One press of a finger must open the roof of a pool robot's filter canister, and pushing the roof down must shut it. The moving part turns with a 3 mm pin that runs in two ears on the roof, 15.4 mm apart at the pin. From the pin, x aft and z up: the canister's rim has its front edge at x = −1.8 and its underside at z = −26.5, and the roof's flange lies on it, flush in front. A spring, 8 mm outside, pushes up at x = 22.5, z = 4 with 11 N. The finger's place is a 23 mm hole at x = 42.5 in the top of the handle, which is hollow under a skin of 2.2 mm; the skin's upper face rises from z = 14 at the hole's front to 17 at its rear. It is reached through a slot 5.2 mm wide, whose top is at z = 9; the roof below it is at z = −2. Lifting the full canister pulls 33 N through this joint. Wet, 20,000 a year.

The finger presses down and the hook must move forward, so the part is a bell crank. It is moulded in glass-filled PBT, parted on its middle plane, with a slide that hollows the button from below.

The hook goes 2.6 mm under the rim and is 12 mm wide. Eight degrees of turn move it 26.7 × sin 8° = 3.7 mm, so it clears. It pulls almost straight below the pin, so the canister's weight hardly turns it and the spring keeps it shut. With the load at the tip, the 4 × 4.7 mm leg sees about 13 N/mm². A ramp under the hook lets the rim push it aside.

The button tapers by 7 degrees, so that it can tilt in its hole, and its foot stops on the roof after those eight degrees. The press starts at 11 × 22.5/42.5 = 6 N. A hub 14.5 mm wide guides the 4 mm arm between the ears; at rest the leg leans on the roof's flange.

The model, in FreeCAD:

```python
"""Roof catch, drawn in the robot's coordinates: the pin, from which the brief measures, lies at x = -120.5, z = 229."""

import math
import FreeCAD as App
import Part
from FreeCAD import Vector

WALL = 3
DRAFT = 1
FINE_DRAFT = 0.6
LATCH_W = 4
LATCH_PIN = 3
SPRING_FITTED = 11
MOUTH_Z = 14
CAN_WALL = 2
CAN_X0 = -116
CAN_Z0 = MOUTH_Z + WALL
CAN_Z = 205
CAN_FLANGE = 3
CAN_FLANGE_T = 2.5
CATCH_PIN_X, CATCH_PIN_Z, CATCH_HUB, CATCH_EAR_R, CATCH_TURN, HOOK, HOOK_W = -120.5, 229, 14.5, 4, 8, 2.6, 12  # the roof's catch: its pivot, and how far its hook goes under the rim
CATCH_SPRING_X, CATCH_SPRING_Z = -98, 222
ROOF_Z = 227
HOOD_X = -108
HOOD_Z = 245.5
BUTTON_X, BUTTON_D, BUTTON_Z, BUTTON_TAPER = -78, 21, 250, 7


def slope(degrees):
    return math.tan(math.radians(degrees))


def polar(r, degrees):
    return r * math.cos(math.radians(degrees)), r * math.sin(math.radians(degrees))


def outline(points, y=0, grow=0):
    """A closed wire through a counterclockwise side profile (X, Z) at y. It is grown outward."""
    flat = [Vector(px, y, pz) for px, pz in points]
    out = [(b - a).normalize().cross(Vector(0, -1, 0)) for a, b in zip(flat[-1:] + flat[:-1], flat)]
    grown = [p + (a + b) * (grow / (1 + a.dot(b))) for p, a, b in zip(flat, out, out[1:] + out[:1])]
    return Part.makePolygon(grown + grown[:1])


def can_rim():
    """How much the canister has widened at its rim."""
    return slope(DRAFT) * (CAN_Z - CAN_Z0)


def button_foot():
    """How high the button's rim stands: pressed, it stops on the roof."""
    reach, (c, h) = BUTTON_X + BUTTON_D / 2 + 1 - CATCH_PIN_X, polar(1, CATCH_TURN)
    return CATCH_PIN_Z + (ROOF_Z - CATCH_PIN_Z + reach * h) / c


def button_room():
    top = BUTTON_Z - 2.6
    bottom = button_foot() - 1
    r = (BUTTON_D - 2.8) / 2
    return Part.makeCone(r, r - slope(BUTTON_TAPER) * (top - bottom), top - bottom, Vector(BUTTON_X, 0, bottom))


def make_roof_catch():
    """A bell crank with a round button. A press swings its hook from under the canister's rim; the hook's ramp lets the roof be pushed shut."""
    x, z, rim, foot, seat = CATCH_PIN_X, CATCH_PIN_Z, CAN_X0 - can_rim() - CAN_FLANGE, button_foot(), CATCH_SPRING_Z + SPRING_FITTED
    hook, r, lean = CAN_Z - CAN_FLANGE_T - 0.2, BUTTON_D / 2 + 1, slope(BUTTON_TAPER) * (BUTTON_Z - button_foot())
    arm = [(BUTTON_X - r + 2, foot), (BUTTON_X - r + 2.4, HOOD_Z - 5.8), (HOOD_X - 6, HOOD_Z - 8.6), (x - 3.4, z + 2), (rim - 5, z - 8), (rim - 5, hook - 2), (rim - 0.3, hook - 2), (rim - 0.3, CAN_Z + 0.3),
           (rim, CAN_Z + 0.6), (rim, CAN_Z + CAN_WALL + 1), (x + 2, z - 3), (x + 6, z + 1.6), (CATCH_SPRING_X - 6, seat),
           (CATCH_SPRING_X - 2, seat), (CATCH_SPRING_X - 2, seat - 2), (CATCH_SPRING_X + 2, seat - 2), (CATCH_SPRING_X + 2, seat), (CATCH_SPRING_X + 5, seat)]
    barb = [(rim - 4.6, hook - 7), (rim - 1.4, hook - 7), (rim + HOOK, hook - 0.8), (rim + HOOK, hook), (rim - 4.6, hook)]

    catch = Part.Face(outline(arm, -LATCH_W / 2)).extrude(Vector(0, LATCH_W, 0))

    ear = CATCH_EAR_R - 0.2
    hub = [Part.makeCone(ear, ear - slope(DRAFT) * CATCH_HUB / 2, CATCH_HUB / 2, Vector(x, 0, z), Vector(0, s, 0)) for s in (-1, 1)]

    barbs = [Part.makeLoft([outline(barb), outline(barb, s * HOOK_W / 2, -slope(FINE_DRAFT) * HOOK_W / 2)], True, True) for s in (-1, 1)]

    top = Vector(BUTTON_X, 0, BUTTON_Z)
    start = Vector(BUTTON_X + r - lean + 0.2, 0, BUTTON_Z - 1.8)
    end = Vector(BUTTON_X + r - lean - 1.2, 0, BUTTON_Z - 0.5)
    chord = end - start
    sagitta = 1.5 - math.sqrt(1.5 ** 2 - (chord.Length / 2) ** 2)
    middle = (start + end) * 0.5 + Vector(chord.z, 0, -chord.x) * (sagitta / chord.Length)
    lower = Part.makePolygon([top, Vector(BUTTON_X, 0, foot), Vector(BUTTON_X + r, 0, foot), start])
    profile = Part.Wire(lower.Edges + [Part.Arc(start, middle, end).toShape(), Part.LineSegment(end, top).toShape()])
    button = Part.Face(profile).revolve(top, Vector(0, 0, 1), 360)

    catch = catch.multiFuse(hub + barbs + [button]).removeSplitter()
    pin = Part.makeCylinder(LATCH_PIN / 2, 2 * CATCH_HUB, Vector(x, -CATCH_HUB, z), Vector(0, 1, 0))
    return catch.cut(button_room()).cut(pin).removeSplitter()


result = make_roof_catch()
Part.show(result)
```
